Job: carry one side of a hand-tilted cooking head, and let its cables pass through the pivot so that tilting only twists them.

Datum: the head's outer wall, positions outward along the tilt axis.
- Wall 4.5 mm thick, with a 30.2 mm hole and four 6.6 mm holes on a 48 mm circle; screws come from inside.
- Fixed bronze bush: bore 30.04 mm, flange face at 7 mm, far end at 17 mm.
- End play on this side: 0.3 mm.
- From 20 mm on, the cables turn down into the upright, so the way must be free.
- Cables: four of 6 mm and one of 4 mm, in a 1 mm liner that snaps behind the shaft's end.
- Load: about 300 N radial, when someone leans on the head. The head swings through 112°.
- 400 a year.

With so little load, the cables decide the shape. I bore the shaft 25 mm right through. Less the liner, 23 mm is open, and the five cables lie loosely enough to twist as the head tilts.

The journal is 29.85 mm, which runs in the bush with about 0.2 mm of play and leaves a wall of 2.4 mm. 300 N over 30 × 8 mm of bush is 1.3 MPa, slow and by hand, so 304 stainless on bronze needs no hardening.

The shaft ends at 17 mm, level with the bush. Any longer, and it would narrow the bend into the upright. Both ends of the bore have a 1 mm chamfer for the liner.

A flange 64 mm across and 6.7 mm thick stops 0.3 mm short of the bush's flange and takes four M6 threads. A 4.5 mm long spigot centres the shaft in the wall. All of it is turned from 65 mm solid bar, drilled and bored through: stock hollow bar wide enough for the flange has a bore wider than the journal.

The part in CadQuery (millimetres):

```python
"""Cable shaft."""

import cadquery as cq

STOUT = 1.5
PLATE = 3.0
BOSS_D, BOSS_IN = 64, 214
JOURNAL = 30
JOURNAL_PLAY = 0.15
BUSH_LONG = 8
BUSH_FLANGE = (40, 2)
END_PLAY = 0.3
STUB_PCD = 48
STUB_BORE = 25
HEAD_X = 205

STUB_FLANGE = BOSS_IN - BUSH_FLANGE[1] - END_PLAY - HEAD_X


def stub_root():
    """Outline of the spigot and flange, up to the journal."""
    r, back = JOURNAL / 2 - 0.03, -STOUT - PLATE
    return [(r - 0.5, back), (r, back + 0.5), (r, 0), (BOSS_D / 2 - 0.5, 0), (BOSS_D / 2, 0.5), (BOSS_D / 2, STUB_FLANGE - 0.5), (BOSS_D / 2 - 0.5, STUB_FLANGE),
            ((JOURNAL - JOURNAL_PLAY) / 2, STUB_FLANGE)]


root, tip, b = stub_root(), BOSS_IN + BUSH_LONG - HEAD_X, STUB_BORE / 2
r, back = root[-1][0], root[0][1]

result = (
    cq.Workplane("XZ")
    .polyline([(b + 1, back), *root, (r, tip - 0.8), (r - 0.8, tip), (b + 1, tip), (b, tip - 1), (b, back + 1)])
    .close()
    .revolve(360, (0, 0, 0), (0, 1, 0))
    .faces(">Z")
    .workplane(origin=(0, 0, 0))
    .polarArray(STUB_PCD / 2, 45, 360, 4)
    .hole(6)
)
```
